Low on the nose of a driverless truck a safety scanner stands on a steel shelf. Its base and leads need a cover that leaves its view free; 60 a year.

Heights count from the shelf's top, distances forward from the side plates' front edge. The beam leaves 99 mm up and sweeps 180°, and the body panel above starts at 127 mm. The scanner's front is at 53 mm. Behind the cover, the heads of the shelf's screws reach 42 mm forward; ahead of it, the bumper's clamping strip begins at 77 mm. The side plates' outer faces are 425 mm to either side of the middle, and the cover should run into them. The shelf reaches 98 mm forward as far as 385 mm from the middle, then slants back to 43 mm at 445 mm. Expect brushes with pallets and shoes. The bumper takes real impacts.

The beam sets the height. At 92 mm the cover ends 7 mm below it and still hides the scanner's base and leads. With the panel above it leaves a slot of 35 mm.

One strip of 3 mm DC01 is laser-cut and folded four times. The front is flat, 670 mm wide, with its outer face 58 mm forward. Its inner face is then 2 mm ahead of the scanner, and the clamping strip is 19 mm away. At each end a slanted panel runs back to 29 mm forward at the side plates' line, and a short return follows the side to 1.5 mm from their edge. That gap lets the shelf be taken off without scraping paint.

The weld along its foot makes the thin strip stiff enough for shoes and pallets, so it needs no ribs; the folds stiffen only its ends. A push of 300 N on the middle of the top edge, spread over a width of twice the height, bends the front back by 0.9 mm of the 2 mm before the scanner. The stress at the weld is 100 MPa, and DC01 yields at 140 MPa or more. It stands on the shelf along its whole lower edge and is welded there; both are powder coated together. Four bends in one piece cost less than five pieces and their seams.

The model, in build123d:

```python
"""Skirt.

x runs from the truck's nose to its rear, with 0 at the load axle, so forward is -x; z counts from the ground.
The side plates' front edge is at x = -1017 and the shelf's top at z = 88.
"""

import math
from functools import cache
from build123d import *

BODY_Y = 425
FLOOR_Z = 80
NOSE_X = -1017
DOOR_GAP = 1.5
FOLD_GAP = 0.3
SKIRT, SKIRT_T, SKIRT_TOP = [(-1075, 335), (-1046, BODY_Y)], 3, 180
SHELF_T = 8
SHELF_TOP = FLOOR_Z + SHELF_T
AHEAD = (1, 0, 0)


def tan(degrees):
    return math.tan(math.radians(degrees))


def fold(t, inward, *panels, radius=None):
    """Bent sheet from the corners of its panels on one skin; the metal lies toward inward from the first.
    Each panel is bent from the first earlier one whose edge it shares; other shared edges are corner seams."""
    radius = radius or t
    panels = [[Vector(p) for p in panel] for panel in panels]
    edges = lambda pts: list(zip(pts, [*pts[1:], pts[0]]))
    normal = lambda pts: sum((a.cross(b) for a, b in edges(pts)), Vector()).normalized()

    def shared(one, two):
        for i, (a, b) in enumerate(edges(one)):
            way = (b - a).normalized()
            for j, (c, d) in enumerate(edges(two)):
                low, high = sorted(((c - a).dot(way), (d - a).dot(way)))
                if max((c - a).cross(way).length, (d - a).cross(way).length) < 1e-4 and min(high, (b - a).length) - max(low, 0) > 1:
                    return i, j, (d - c).dot(way) > 0

    if normal(panels[0]).dot(Vector(inward)) > 0:
        panels[0].reverse()
    setback, bends = [[0.0] * len(p) for p in panels], []
    for k in range(1, len(panels)):
        neighbours = [n for n in range(k) if shared(panels[n], panels[k])]
        if shared(panels[neighbours[0]], panels[k])[2]:
            panels[k].reverse()
        for n in neighbours:
            i, j, _ = shared(panels[n], panels[k])
            a, b = edges(panels[n])[i]
            angle = normal(panels[n]).get_angle(normal(panels[k]))
            convex = normal(panels[n]).cross(normal(panels[k])).dot(b - a) > 0
            bent = n == neighbours[0]
            setback[n][i] = setback[k][j] = (radius + t * convex) * tan(angle / 2) if bent else t * tan(angle / 2) + FOLD_GAP
            bends += [(n, i, k, j, angle, convex)] * bent
    flats = []
    for pts, backs in zip(panels, setback):
        up = normal(pts)
        lines = [(a + up.cross((b - a).normalized()) * back, (b - a).normalized()) for (a, b), back in zip(edges(pts), backs)]
        flats.append([p + u * ((q - p).cross(v).dot(up) / u.cross(v).dot(up)) for (p, u), (q, v) in zip([lines[-1], *lines], lines)])
    solids = [Solid.extrude(Face(Wire.make_polygon(flat)), normal(flat) * -t) for flat in flats]
    for n, i, k, j, angle, convex in bends:
        (a, b), (c, d), up = edges(flats[n])[i], edges(flats[k])[j], normal(flats[n])
        way, count = (b - a).normalized(), len(flats[n])
        relief = [t * any(e[:2] == (n, (i + step) % count) for e in bends) for step in (-1, 1)]
        a, b = a + way * max((d - a).dot(way), relief[0]), a + way * min((c - a).dot(way), (b - a).length - relief[1])
        axis = Axis(a - up * (radius + t), way) if convex else Axis(a + up * radius, -way)
        solids.append(Solid.revolve(Face(Wire.make_polygon([a, b, b - up * t, a - up * t])), angle, axis))
    add(solids)


def walls(plan, z0, z1):
    """Upright panels along a line in plan."""
    return [[(*a, z0), (*b, z0), (*b, z1), (*a, z1)] for a, b in zip(plan, plan[1:])]


def round_the_nose(half):
    """A line from the left side round the nose to the right side, from its right half."""
    return [*[(x, -y) for x, y in reversed(half)], *half]


@cache
def make_skirt():
    with BuildPart() as skirt:
        panels = walls(round_the_nose([*SKIRT, (NOSE_X - DOOR_GAP, BODY_Y)]), SHELF_TOP, SKIRT_TOP)
        fold(SKIRT_T, AHEAD, panels[2], panels[1], panels[3], panels[0], panels[4])
    return skirt.part


result = make_skirt()
```
